- Upper body of a ball-chasing floor toy. Heights are from the floor, x and y from its centre, nose toward −x.
- Base: a rounded triangle at z 41, 89 mm from centre to sides, 103 mm to corners, one corner toward +x. Six 2.2 mm screws rise at 86 mm radius, 25° either side of each corner, through cups on the base whose tops stand at z 42.6.
- Round key panel, 58.5 mm across, key tops at z 72.9. Its board, at z 56.5, takes three 2.6 mm screws at 37 mm radius (0°, 120°, 240°). A carton mustn't press the keys.
- Score pane, 40.2 x 14.8 mm, centred at (−59.6, 0, 64), sloping 32.7°; upright screws at (−52, ±13.5), seat z 64.2.
- Wheels, 65 mm across, axle at x −13, z 32.5, y ±55 to ±64; keep wires away from them.
- Two leads of 1.1 mm wires run from under the key board to the tail: the display's four wires at y −4.5, the keys' five at y 4.5. The upper body holds them at x 53, below z 51.5.
- A hand leans with 150 N. Gear cases, tops at z 44.5, y ±32 to ±49.6, may carry it beside the axle.
- Overall height at most 90 mm; 100,000 a year.

The shell has to shelter the keys, carry a hand and still leave a mould in one pull. I mould it in ABS with a 2.2 mm skin. The outline shrinks steadily from rim to top, so the outside draws without slides, and all screw bosses stand upright, even those beside the sloping pane.

The top stands at 79 mm. A well 10 mm deep puts the key tops 6 mm below it, out of a flat carton's reach. The panel enters from below through a 59.2 mm hole, which leaves a ring gap of about 0.35 mm.

The hand's load shouldn't bend the roof. Three struts a side end 0.1 mm above each gear case, near the axle. Even with all 150 N on one side's three tips, 0.9 mm thick and bearing over 5.6 mm of their length, they see 10 MPa. Each group stands on a long wall at y ±52.6, which also parts the wheel from the wires. Two raised matt bands run round the outside and stop either side of the pane.

The model, in CadQuery:

```python
"""Shell."""

import math
import cadquery as cq

SKIN, WALL, THIN = 2.2, 2, 1.6
RIB_DRAFT = 0.6
PLAY = 0.2  # between mouldings that slide or nest
BOSS = 5.6
PILOT = 2.1
SMALL_BOSS = 4.6
SMALL_PILOT = 1.75
RIM_Z, TOP_Z = 41, 79
SHELL_ROWS = [(RIM_Z + 1, 89.6, 103.8, 40), (48, 84.3, 98.5, 36), (54, 78.2, 92.3, 31), (60, 71, 85.2, 25), (66, 62.4, 76.5, 17), (72, 51.7, 65.6, 10), (TOP_Z, 37, 49, 7)]
BANDS, BAND_RISE, BAND_GAP = [(57, 59.8), (69.8, 71.8)], 0.35, 32.4
WELL, WELL_Z, WELL_DRAFT = (32.8, 44, 4), 69, 1.5
SHELL_SCREWS = [(86 * math.cos(math.radians(corner + a)), 86 * math.sin(math.radians(corner + a))) for corner in (0, 120, 240) for a in (-25, 25)]
DOME_R = 29.4
KEY_BOARD_Z = 56.5
KEY_SCREWS = [(37 * math.cos(math.radians(a)), 37 * math.sin(math.radians(a))) for a in (0, 120, 240)]
PANE_AT, PANE_SLOPE, PANE_L, PANE_W = (-59.6, 0, 64), 32.7, 41.4, 15.2
PANE = cq.Location(PANE_AT, (0, -PANE_SLOPE, 0))
LENS_SEAT = 0.6
LENS_SCREWS = [(-52, -13.5), (-52, 13.5)]
LENS_EAR_Z = 64.2
BULKHEAD_Y = 52.6  # a wall of chassis and shell parts each wheel from the boards and wires
AXLE_X = -13
WHEEL_R = 32.5
DRIVE_Y = 32
CASE_R = 12
CASE_H = 16
SIGNAL_WIRE = 1.1
SHELL_CLIP_X, SHELL_CLIP_Y, SHELL_CLIP_Z = 53, (-4.5, 4.5), 51.5  # the slots for the display's and the keys' lead, and their upper end


def slope(angle):
    return math.tan(math.radians(angle))


def polar(r, angle):
    return r * math.cos(math.radians(angle)), r * math.sin(math.radians(angle))


def trigon(side, corner, radius, grow=0.0, z=0.0):
    """The three-cornered outline: three wide arcs and three tangent corner arcs, with a corner toward +x."""
    side, corner, radius = side + grow, corner + grow, radius + grow
    out, flat = corner - radius, side - radius
    centre, hub = cq.Vector(*polar(out, 120)), cq.Vector((out ** 2 - flat ** 2) / (2 * flat - out), 0)
    joint = centre + (centre - hub).normalized() * radius
    reach, angle = joint.Length, math.degrees(math.atan2(joint.y, joint.x))
    outline = cq.Workplane("XY", origin=(0, 0, z)).moveTo(*polar(reach, angle))
    for turn in (0, 120, 240):
        outline = (
            outline
            .threePointArc(polar(side, turn + 180), polar(reach, turn - angle))
            .threePointArc(polar(corner, turn + 240), polar(reach, turn + 120 + angle))
        )
    return outline.close()


def sections(rows):
    return [trigon(*sizes, z=z).val() for z, *sizes in rows]


def row_at(rows, z):
    """The outline's sizes at height z, on the cubic through the four nearest rows."""
    near = sorted(rows, key=lambda row: abs(row[0] - z))[:4]
    weights = [math.prod((z - b[0]) / (a[0] - b[0]) for b in near if b is not a) for a in near]
    return tuple(sum(w * row[k] for w, row in zip(weights, near)) for k in (1, 2, 3))


def inset(rows, wall, z0, z1):
    """The rows of the surface that lies one wall further in, from height z0 to z1."""
    inner = []
    for z, *sizes in rows:
        lean = math.atan((row_at(rows, z + 0.5)[0] - row_at(rows, z - 0.5)[0]))
        inner.append((z + wall * math.sin(lean), *(size - wall * math.cos(lean) for size in sizes)))
    return [(z, *row_at(inner, z)) for z in (z0 + (z1 - z0) * k / (len(rows) - 1) for k in range(len(rows)))]


def hull(rows):
    """The solid through the rows, with an upright rim of 1 mm below them."""
    z, *sizes = rows[0]
    return cq.Workplane(obj=cq.Solid.makeLoft(sections(rows))).union(trigon(*sizes, z=z).extrude(-1))


def tapered(profile, z0, z1, angle):
    """The profile extruded from height z0 to z1, narrowing on its way by the draft angle."""
    solid = profile.extrude(abs(z1 - z0), taper=angle)
    if z1 < z0:
        solid = solid.mirror("XY")
    return solid.translate((0, 0, z0))


def rib(x0, x1, y0, y1, root, tip, angle=RIB_DRAFT):
    """A drafted block with these sizes at its tip."""
    grow = 2 * abs(tip - root) * slope(angle)
    profile = cq.Workplane("XY").moveTo((x0 + x1) / 2, (y0 + y1) / 2).rect(abs(x1 - x0) + grow, abs(y1 - y0) + grow)
    return tapered(profile, root, tip, angle)


def post(d, root, tip, angle=RIB_DRAFT):
    """A drafted round post, or the pin that cores a hole, of diameter d at its tip."""
    height, base, up = abs(tip - root), cq.Vector(0, 0, root), cq.Vector(0, 0, math.copysign(1, tip - root))
    if angle:
        return cq.Solid.makeCone(d / 2 + height * slope(angle), d / 2, height, base, up)
    return cq.Solid.makeCylinder(d / 2, height, base, up)


def pilot(d, mouth, end):
    """The drafted hole for a tapping screw, of diameter d at 3 mm from its mouth."""
    return post(d - 2 * (abs(end - mouth) - 3) * slope(RIB_DRAFT), mouth, end)


def clip_slot(width, mouth, end):
    """The slot of a wire clip, along x, with a lead-in at its mouth."""
    lead_in = rib(-2, 2, -width / 2, width / 2, mouth, mouth + math.copysign(1, end - mouth), 35)
    return rib(-2, 2, -width / 2, width / 2, mouth, end).union(lead_in)


def at(places, shape):
    """The shape at each of the places."""
    return cq.Workplane("XY").pushPoints(places).eachpoint(shape)


seat = PANE * cq.Location((0, 0, -LENS_SEAT))


def lens_frame(width, above):
    """Above the sloping seat of the lens, the wall round the display's recess; below it, the room for the lens."""
    reach = PANE_L / 2 * math.cos(math.radians(PANE_SLOPE)) + THIN + 0.3
    root, tip = (TOP_Z + 1, RIM_Z) if above else (RIM_Z, TOP_Z + 1)
    wall = rib(PANE_AT[0] - reach, PANE_AT[0] + reach, -PANE_W / 2 - width, PANE_W / 2 + width, root, tip)
    upper_side = cq.Workplane(cq.Plane(seat)).box(200, 200, 100, centered=(True, True, False))
    return wall.intersect(upper_side) if above else wall.cut(upper_side)


SHELL_ROOM = inset(SHELL_ROWS, SKIN, RIM_Z + 1, TOP_Z - WALL)

front = cq.Workplane("XY", origin=(-50, 0, RIM_Z)).box(100, BAND_GAP, TOP_Z - RIM_Z, centered=(True, True, False))

bands = cq.Workplane("XY")
for low, high in BANDS:
    lower, upper = row_at(SHELL_ROWS, low), row_at(SHELL_ROWS, high)
    bands = bands.union(cq.Solid.makeLoft(sections([(low - 1, *lower), (low + BAND_RISE, *lower), (high + BAND_RISE, *upper)]), True))
bands = bands.cut(front)

# a fine groove sets off the upper edge of each matt band
seams = cq.Workplane("XY")
for _, high in BANDS:
    upper = row_at(SHELL_ROWS, high)
    seam = tapered(trigon(*upper, 0.5), high + 1, high - BAND_RISE, 10)
    seams = seams.union(seam.cut(tapered(trigon(*upper, -0.3), high - 1, high + 2, 10)))
seams = seams.cut(front)

well = (
    tapered(trigon(*WELL), TOP_Z, WELL_Z, WELL_DRAFT)
    .faces("<Z").edges().fillet(1)
    .union(post(2 * (DOME_R + PLAY), WELL_Z, WELL_Z - WALL, 0))
)

fittings = (
    tapered(trigon(*WELL, WALL), TOP_Z, WELL_Z - WALL, WELL_DRAFT)
    .union(at(KEY_SCREWS, post(BOSS, WELL_Z - 1, KEY_BOARD_Z)))
    .union(at(SHELL_SCREWS, post(SMALL_BOSS, WELL_Z, RIM_Z + THIN)))
    .union(at(LENS_SCREWS, post(SMALL_BOSS, TOP_Z, LENS_EAR_Z)))
    .union(lens_frame(THIN, above=True))
)
# the wall beside each wheel, and three struts on it that take a hand's weight straight to the gear case
for side in (-1, 1):
    fittings = fittings.union(rib(-62, 58, side * (BULKHEAD_Y - 0.45), side * (BULKHEAD_Y + 0.45), TOP_Z, RIM_Z + 0.3))
    strut = rib(-0.45, 0.45, side * (DRIVE_Y + CASE_H - 4), side * BULKHEAD_Y, TOP_Z, WHEEL_R + CASE_R + 0.1)
    for k in (-1, 0, 1):
        fittings = fittings.union(strut.translate((AXLE_X + k * 6, 0, 0)))
# the clip whose two slots pinch the leads of display and keys
mouth = SHELL_CLIP_Z - 6 * SIGNAL_WIRE
fittings = fittings.union(rib(SHELL_CLIP_X - 0.5, SHELL_CLIP_X + 0.5, SHELL_CLIP_Y[0] - 3.5, SHELL_CLIP_Y[1] + 3.5, TOP_Z, mouth))
for y in SHELL_CLIP_Y:
    fittings = fittings.cut(clip_slot(SIGNAL_WIRE - 0.1, mouth, SHELL_CLIP_Z).translate((SHELL_CLIP_X, y, 0)))

room = hull(SHELL_ROOM).cut(fittings)

shell = hull(SHELL_ROWS).union(bands).cut(room).cut(well).cut(seams)
well_rim = shell.faces(">Z").val().innerWires()[0]
shell = shell.newObject(well_rim.Edges()).chamfer(0.4)

# recess of the score display
shell = shell.cut(lens_frame(THIN + 0.9, above=False))
recess = cq.Solid.makeLoft([
    cq.Workplane(cq.Plane(seat)).rect(PANE_L, PANE_W).val(),
    cq.Workplane(cq.Plane(cq.Location((-1, 0, 8)) * seat)).rect(PANE_L + 3, PANE_W + 2).val(),
])
shell = shell.cut(recess)

pilots = [(SHELL_SCREWS, SMALL_PILOT, RIM_Z + THIN, 6.2), (KEY_SCREWS, PILOT, KEY_BOARD_Z, WELL_Z - WALL - KEY_BOARD_Z), (LENS_SCREWS, SMALL_PILOT, LENS_EAR_Z, 5.1)]
for places, d, z, depth in pilots:
    for x, y in places:
        shell = shell.cut(pilot(d, z, z + depth).translate(cq.Vector(x, y, 0)))

result = shell
```
